Fourteen magnets have to be glued by hand into the steel ring of a hub motor, evenly spaced and all at one depth, because position sensors read their ends. Alternate poles pull neighbouring magnets together while the glue is wet. Design a spacer that stays in the motor.

Datum: the ring's middle plane, z toward the wheel's outer side. The ring's bore is 72 mm. Each magnet is an arc of 21°, with radii of 36 and 33.5 mm, 25 mm long, and belongs at z = −10 to 15. Cover spigots reach into the bore as far as z = ±15.5. The fixed stator inside is 66 mm across, and its winding is cut off at 100 °C. 80 a year.

Depth and spacing can come from one piece: a ring that the magnets stand on, with a finger between each pair. At 80 a year in this shape I print it in PA12 powder, ring down, and spend nothing on a mould. The nylon stands the motor's heat.

The ring fills z = −15.5 to −10, from the inner spigot to the magnets' seat. It is 71.8 mm outside, which leaves 0.1 mm for glue all round. The 67.8 mm bore stays 0.4 mm behind the magnets' faces and 0.9 mm off the stator.

The gap between two magnets is 4.7°, or 2.79 mm at the comb's bore. Fingers 2.54 mm wide therefore let a magnet slide down without forcing, yet hold it from its neighbour. They end at z = 15.25, just past the magnets and 0.25 mm short of the outer spigot, so the cover never presses on them.

The model, in CadQuery:

```python
"""Magnet comb. It is glued in on a gauge as high as a cover's spigot; each magnet slides down between two fingers onto its ring."""

import math
import cadquery as cq

POLES = 14
MAGNET_T = 2.5
MAGNET_ARC = 21
MAGNET_Z0 = -10
COMB_D, COMB_BORE, COMB_PLAY = 71.8, 67.8, 0.25  # spaces the magnets
SPIGOT_Z = 15.5

pitch = 360 / POLES
finger = math.radians(pitch - MAGNET_ARC) * COMB_BORE / 2 - COMB_PLAY
finger_h = SPIGOT_Z - COMB_PLAY - MAGNET_Z0

ring = (
    cq.Workplane("XY", origin=(0, 0, -SPIGOT_Z))
    .circle(COMB_D / 2)
    .circle(COMB_BORE / 2)
    .extrude(SPIGOT_Z + MAGNET_Z0)
)
tube = (
    cq.Workplane("XY", origin=(0, 0, MAGNET_Z0))
    .circle(COMB_D / 2)
    .circle(COMB_BORE / 2)
    .extrude(finger_h)
)
fingers = (
    cq.Workplane("XY", origin=(0, 0, MAGNET_Z0))
    .polarArray(COMB_D / 2, (pitch + MAGNET_ARC) / 2, 360, POLES)
    .rect(3 * MAGNET_T, finger)
    .extrude(finger_h)
    .intersect(tube)
)
comb = ring.union(fingers)

result = comb
```
